In a spring clamp for small conical flasks, two strips of spring steel cross at the centre and bend up into four fingers. This pad lies on the crossing. The flask stands on it, and one screw through its middle holds the whole clamp to a shaker's platform.

The strips are 8 mm wide and 0.5 mm thick, and the upper one lies on top of the lower. The screw is M4, countersunk, with a head 9 mm across, tightened to 1 N m. The glass must not touch it.

One pad serves both the 25 and the 100 ml flask, whose flat floors are about 23 and 37 mm across. In the smaller clamp the fingers start to curve up 22 mm from the centre, and the pad must leave them free. It is washed often, with detergent and ethanol. Two per machine, 6,000 a year.

The flask needs a flat, steady seat, so the pad is a disc 36 mm across. That covers the small flask's floor and nearly all of the large one's, and it ends 4 mm short of where the fingers curve up.

The upper strip would make the disc rock. A groove across the underside, 9 mm wide and 0.5 mm deep, takes it in, so the pad rests on the lower strip as well. The groove also keeps the pad from turning under the screw.

The countersink is 9.4 mm across, which drops the head about 0.2 mm below the face, clear of the glass. It sets the thickness: at 4 mm, about 1 mm of straight hole remains between the cone and the groove, so 1 N m doesn't pull the head through a sharp edge.

Aluminium 5052 suits the washing once anodised. The disc is cut from 4 mm sheet, and groove and countersink are milled.

The part in CadQuery (millimetres):

```python
"""Small clamp pad."""

import cadquery as cq

CLAMPS = {
    25: ((-40, -100), -15, 27.5, 33, 8, 0.5, (0,), 36),
    100: ((80, -100), -13, 38, 46, 8, 0.5, (0,), 36),
    250: ((-80, 40), 0, 51, 60, 15, 0.6, (-20, 20), 64),
    500: ((80, 40), 0, 63, 80, 15, 0.6, (-20, 20), 64),
}
DISC_T = 4
PAD_SINK = 9.4


def make_clamp_pad(ml):
    *_, width, t, screws, d = CLAMPS[ml]
    strip = cq.Workplane("XY").box(width + 1, d + 1, t, centered=(True, True, False))
    return (
        cq.Workplane("XY")
        .circle(d / 2)
        .extrude(DISC_T)
        .cut(strip)  # for the upper strip
        .faces(">Z")
        .workplane(origin=(0, 0, DISC_T))
        .pushPoints([(x, 0) for x in screws])
        .cskHole(2 * 2.25, PAD_SINK, 90)
    )


result = make_clamp_pad(25)
```
